A robotic mower's battery is pushed up into a bay from below and shut in by a hatch. Something has to fill the space between them, so that the pack neither rattles nor hangs loose.

- Pack: 720 g, flat underside of 68 x 100 mm inside its chamfers.
- Hatch: flat upper face, 6 mm below the pack when the pack touches the bay's roof.
- Pack height and mouldings may together vary this gap by 1 mm either way.
- The hatch's sealing gasket starts 37.7 mm from the centre lengthwise and 53.7 mm crosswise; keep clear of it.
- It must hold the pack against the roof while the mower drives over rough ground.
- Damp air, garden temperatures.
- 20,000 a year.

The gap varies by a third of its size from end to end, so a rigid spacer would either rattle or keep the hatch from closing. A block of closed-cell foam takes up the difference and doesn't soak up damp. It is cut from sheet on a steel-rule die, which costs little and suits a plain outline.

I make it 9 mm thick. In the 6 mm gap it is squeezed by a third; at 5 and 7 mm by 44 and 22 percent, so it always presses.

The outline is 56 x 88 mm with 5 mm corners. That stays on the flat of the pack and leaves almost 10 mm to the gasket on every side. The pack weighs 7 N, which is only 1.4 kPa over this area. Soft foam squeezed by a third gives 10 kPa or more, so about 50 N holds the pack up.

CAD program (build123d, mm):

```python
"""Battery pad."""

import math
from build123d import *

PAD_T = 9


def oblong(length, width, r, x=0, y=0):
    return [(x + i * length / 2, y + j * width / 2, r) for i, j in ((1, 1), (-1, 1), (-1, -1), (1, -1))]


def outline(corners, z=0, inset=0, plane=Plane.XY):
    """A sketch from corners (x, y) or (x, y, radius), drawn in by inset, at height z over the plane."""
    points = [Vector(c[0], c[1], z) for c in corners]
    hand = math.copysign(1, sum(a.cross(b).Z for a, b in zip(points, points[1:] + points[:1])))
    turns = []
    for k, corner in enumerate(corners):
        come, go = (points[k] - points[k - 1]).normalized(), (points[(k + 1) % len(points)] - points[k]).normalized()
        at = points[k] + Vector(-(come + go).Y, (come + go).X) * (hand * inset / (1 + come.dot(go)))
        bend = math.atan2(come.cross(go).Z, come.dot(go))
        if len(corner) > 2 and corner[2]:
            r = max(corner[2] - inset * math.copysign(1, bend * hand), 0.3)
            leg = r * math.tan(abs(bend) / 2)
            turns.append([at - come * leg, at + (go - come).normalized() * (r / math.cos(bend / 2) - r), at + go * leg])
        else:
            turns.append([at])
    edges = []
    for turn, following in zip(turns, turns[1:] + turns[:1]):
        edges += [Edge.make_three_point_arc(*turn)] if len(turn) > 1 else []
        edges += [Edge.make_line(turn[-1], following[0])] if (turn[-1] - following[0]).length > 1e-6 else []
    return plane * Face(Wire(edges))


PAD_PLAN = oblong(56, 88, 5)

with BuildPart() as pad:
    extrude(outline(PAD_PLAN), PAD_T, dir=(0, 0, 1))

result = pad.part
```
